Liquid that creeps down a food cutter's spindle must not reach the lip seal below. Design the piece that turns with the spindle and throws it off.

Datum: the top face of the fixed ring that holds the seal, on the spindle's axis. The ring is 33.5 mm across and 6 mm high, and stands on a 38.2 mm nose. The spindle is 22 mm up to a shoulder 1.5 mm above the datum, and 19.94 mm from there on.

The bowl's centre tube, 39 mm bore, surrounds all this and is lifted off over it several times a day.

It turns at 1,400 rpm and carries no load but its own. It must come off by hand when the seal is changed and the spindle's cross pin above is out, and no liquid may pass between it and the spindle. Expect oil, brine and detergent. One per machine, 2,000 a year.

The shape is an umbrella: a sloping top that sheds liquid outwards, and a skirt that hangs over the fixed ring so that drops have to climb to get in.

It is turned from acetal bar, which takes brine and detergent and does no harm if it touches. The outside is 37.5 mm, leaving 0.75 mm to the tube when the bowl is lifted. The skirt's 34.5 mm bore clears the ring by 0.5 mm, which leaves a 1.5 mm wall. It reaches 4.5 mm down over the ring and stops 1.5 mm above the nose.

The 20 mm bore slides on the spindle and sits on its shoulder. A groove of 23.2 mm, 2.7 mm wide, takes an O-ring of 2 mm cord. The space is 1.63 mm deep, so the ring is squeezed by 18%: it seals, drives the slinger and still lets go by hand.

The part in OpenSCAD (millimetres):

```openscad
// Slinger. Turns with the spindle; its skirt hangs over the fixed ring.
// z = 0 is the spindle's shoulder, 1.5 mm above the datum.

$fn = 96;

RING_D = 33.5;
RING_H = 6;
SPINDLE_D = 20;
SLINGER_D = 37.5;
SLINGER_H = 10;
SLINGER_GROOVE = [23.2, 3, 5.7];  // diameter, bottom, top

eps = 0.01;

module rod(d, z0, z1) {
    translate([0, 0, z0])
        cylinder(d = d, h = z1 - z0);
}

r = SLINGER_D / 2;

difference() {
    rotate_extrude()
        polygon([[0, -RING_H], [r, -RING_H], [r, 3], [r - 5, SLINGER_H], [0, SLINGER_H]]);
    rod(RING_D + 1, -RING_H - eps, 0);
    rod(SPINDLE_D, -eps, SLINGER_H + eps);
    rod(SLINGER_GROOVE[0], SLINGER_GROOVE[1], SLINGER_GROOVE[2]);
}
```
